On the right flank of a plastic body, a narrow trim band sits above the side panel. Design the hidden piece that joins them and backs their 2 mm seam.

Origin: on the road under the rear axle, x forward, z up. The seam lies in a plane through x 286, z 878 that falls forward at 23.3°. It ends at x 895, where a removable nose panel begins; that panel must slide on over your piece and rest there unbonded. At the rear end other roof panels meet, so carry on past x 286 to back them; they come off too, and must rest there unbonded. The roof's own backing piece begins 39 mm behind x 286, measured along the seam.

All panels are 4 mm ABS. Their outer surface lies about 357 mm from the centre line at the rear end and 397 mm at the front, curved between; you get the surface as data. Another backing piece starts 24 mm ahead of the nose seam. Allow 0.1 mm for adhesive. Rain and sun; 300 a year.

A flat strip would touch the curved panels only in places, so this one is formed to their inner surface, 0.1 mm below it for the adhesive. It is 4 mm ABS, vacuum formed, which bonds well to the ABS panels and moves with them in the heat.

It is 32 mm high, 16 mm each side of the seam's middle. After the 2 mm gap, each panel has 15 mm of bonded lap. Both long edges lie in planes parallel to the seam, so the formed piece is cut off level and needs no trimming path in space.

Measured along the seam, it starts 38 mm behind x 286, 1 mm short of the roof's backing piece, and runs 20 mm past the nose seam. That tongue guides and backs the nose, which stays unbonded and can come off. The 38 mm at the rear back the roof panels and stay free of adhesive too. The next backing piece is 4 mm further on. There are no holes; adhesive alone holds it.

The model, in build123d:

```python
"""Right belt strip, drawn level: the origin lies on the centre line, 16 mm square under the seam's plane at x 286, z 878; x left, y rearward along the seam, z square to its plane."""

import math
from bisect import bisect
from functools import cache
from build123d import *

LEFT = (0, 1, 0)


def sin(degrees):
    return math.sin(math.radians(degrees))


def cos(degrees):
    return math.cos(math.radians(degrees))


WALL = 4
BOND = 0.1
SKIN = [  # level sections: height, rear, front, half width, fullness of the rear and of the front corners
    (0, -350, 1040, 422, 7, 5.7),
    (60, -350, 1040, 422, 7, 5.7),
    (120, -350, 1040, 422, 7, 5.7),
    (210, -354, 1074, 433, 7, 5.7),
    (300, -356, 1104, 436, 7, 5.7),
    (400, -356, 1103, 436, 7, 5.7),
    (510, -356, 1091, 429, 7, 5.7),
    (620, -346, 1061, 415, 7, 5.6),
    (740, -334, 1017, 394, 7, 5.4),
    (850, -332, 962, 367, 7, 5.1),
    (922, -302, 908, 343, 7, 4.8),
    (974, -258, 850, 316, 7, 4.4),
    (1002, -215, 800, 270, 5.5, 3.8),
    (1023, -60, 730, 208, 3.2, 3),
    (1039, 100, 570, 126, 2.3, 2.3),
    (1045, 220, 430, 58, 2, 2),
    (1045, 320, 322, 1, 2, 2),
]
NOTCH = (286, 878)
BELT_SLOPE = 23.3
BELT = Plane((NOTCH[0], 0, NOTCH[1]), x_dir=LEFT, z_dir=(sin(BELT_SLOPE), 0, cos(BELT_SLOPE)))
JOINT_LAP = 16
BELT_STRIP_ENDS = (-683, 38)


def block(xs, ys, zs, mode=Mode.ADD):
    """A box on the open part, between these limits."""
    with Locations(tuple(sum(ends) / 2 for ends in (xs, ys, zs))):
        Box(*(abs(b - a) for a, b in (xs, ys, zs)), mode=mode)


@cache
def faired_rows():
    rows = SKIN
    for _ in range(6):
        between = [tuple(a + (b - a) * t for a, b in zip(p, q)) for p, q in zip(rows, rows[1:]) for t in (0.25, 0.75)]
        rows = [rows[0], *between, rows[-1]]
    return rows


def half_width(x, z):
    """Of the body at a point of the side view; negative outside it."""
    rows, z = faired_rows(), max(z, 0)
    k = bisect(rows, (z, math.inf))
    if k == len(rows):
        return -1
    t = (z - rows[k - 1][0]) / (rows[k][0] - rows[k - 1][0])
    _, rear, front, half, n_rear, n_front = (a + (b - a) * t for a, b in zip(rows[k - 1], rows[k]))
    u = (2 * x - rear - front) / (front - rear)
    n = n_front if u > 0 else n_rear
    return half * (1 - abs(u) ** n) ** (1 / n) if abs(u) < 1 else -1


def skin_point(fan, across):
    """The sections fan out from the nose (0) over the roof to the tail (180); each runs across from -90 to 90."""
    x, z = 350 + 22 * cos(fan), 30 * sin(fan)
    dx, dy, dz = 730 * cos(fan) * cos(across), 400 * sin(across), 1000 * sin(fan) * cos(across)
    inside, outside = 0, 2
    for _ in range(32):
        t = (inside + outside) / 2
        inside, outside = (t, outside) if abs(dy * t) < half_width(x + dx * t, z + dz * t) else (inside, t)
    return Vector(x + dx * t, dy * t, z + dz * t)


@cache
def skin_section(fan):
    """Points and normals of one section."""
    return [(skin_point(fan, a), (skin_point(fan, a + 0.2) - skin_point(fan, a - 0.2)).cross(skin_point(fan + 0.2, a) - skin_point(fan - 0.2, a)).normalized())
            for a in range(-90, 91, 5)]


def lofted(sections):
    """A solid through sections, each an outer row of points and an inner one, which may be empty."""
    wires = []
    for a, b in sections:
        curves = [Edge.make_spline(row, parameters=list(range(len(row)))) for row in (a, b[::-1]) if row]
        ends = [(a[-1], b[-1]), (b[0], a[0])] if b else [(a[-1], a[0])]
        wires.append(Wire([*curves, *(Edge.make_line(*end) for end in ends)]))
    return Solid.make_loft(wires)


@cache
def skin(outer, inner=None):
    """The layer between two heights over the outer surface, or the whole body under the first."""
    return lofted([[p + n * h for p, n in skin_section(fan) if h is not None] for h in (outer, inner)] for fan in range(0, 181, 4))


BELT_STRIP_SEAT = BELT.offset(-JOINT_LAP)


def belt_strip(ys, along):
    """A length of the band behind the seam. It is bonded to side panel and trim band; the nose and the roof panels lie loose on its ends"""
    with BuildPart() as part:
        add(BELT_STRIP_SEAT.location.inverse() * skin(-WALL - BOND, -2 * WALL - BOND))
        block(ys, along, (0, 2 * JOINT_LAP), Mode.INTERSECT)
    return part.part


@cache
def make_left_belt_strip():
    """Joins the trim band to the side panel; the nose slides on over its front end."""
    return belt_strip((0, 600), BELT_STRIP_ENDS)


piece = make_left_belt_strip()

with BuildPart() as part:
    add(piece)
    mirror(about=Plane.YZ, mode=Mode.REPLACE)

result = part.part
```
